A tipping tray on a sorting robot comes down onto two small supports each time it closes, and stays on them while the robot drives. Each stands on a 2 mm deck and must hold the tray's flat, painted underside 30 mm above the deck's top. It can be fixed only from below, through a 5.5 mm hole.

In the worst case a 15 kg parcel in one back corner puts 150 N on a single support. The tray lands thousands of times a month, so the contact should be quiet and must not wear through the paint. The hall is dry and dusty. Yearly need: 400.

Acetal is softer than the painted tray, slides without grease and deadens the landing. The shape is round and 400 a year is a small batch, so I turn it from rod.

The height is 30 mm, as the tray asks. The foot is 18 mm across, to stand firmly on the thin deck and leave a thick wall round an M5 thread, 12 mm deep, for a screw from below. Above the first 3 mm the side curves in to a flat tip 4 mm across. At 150 N the tip sees 150 / 12.6 = 12 MPa, well below what acetal bears. The curve keeps most of the width low down, where the thread and any sideways push need it. A 0.5 mm chamfer breaks the edge at the foot.

CAD program (CadQuery, mm):

```python
"""Tray rest."""

import cadquery as cq

REST_D = 18
REST_H = 30
REST_TIP = 2
REST_THREAD = 12


def tapped(d, deep, core):
    """A blind thread that runs down from the origin, with its core hole and the drill's point."""
    drilled = deep + 3 * (d - core)
    return (
        cq.Workplane("XZ")
        .polyline([(0, 0), (d / 2, 0), (d / 2, -deep), (core / 2, -deep), (core / 2, -drilled), (0, -drilled - 0.3 * core)])
        .close()
        .revolve(360, (0, 0, 0), (0, 1, 0))
    )


r = REST_D / 2
part = (
    cq.Workplane("XZ")
    .moveTo(0, 0)
    .lineTo(r - 0.5, 0)
    .lineTo(r, 0.5)
    .lineTo(r, 3)
    .tangentArcPoint((REST_TIP, REST_H), relative=False)
    .lineTo(0, REST_H)
    .close()
    .revolve(360, (0, 0, 0), (0, 1, 0))
    .cut(tapped(5, REST_THREAD, 4.2).rotate((0, 0, 0), (1, 0, 0), 180))
)

result = part
```
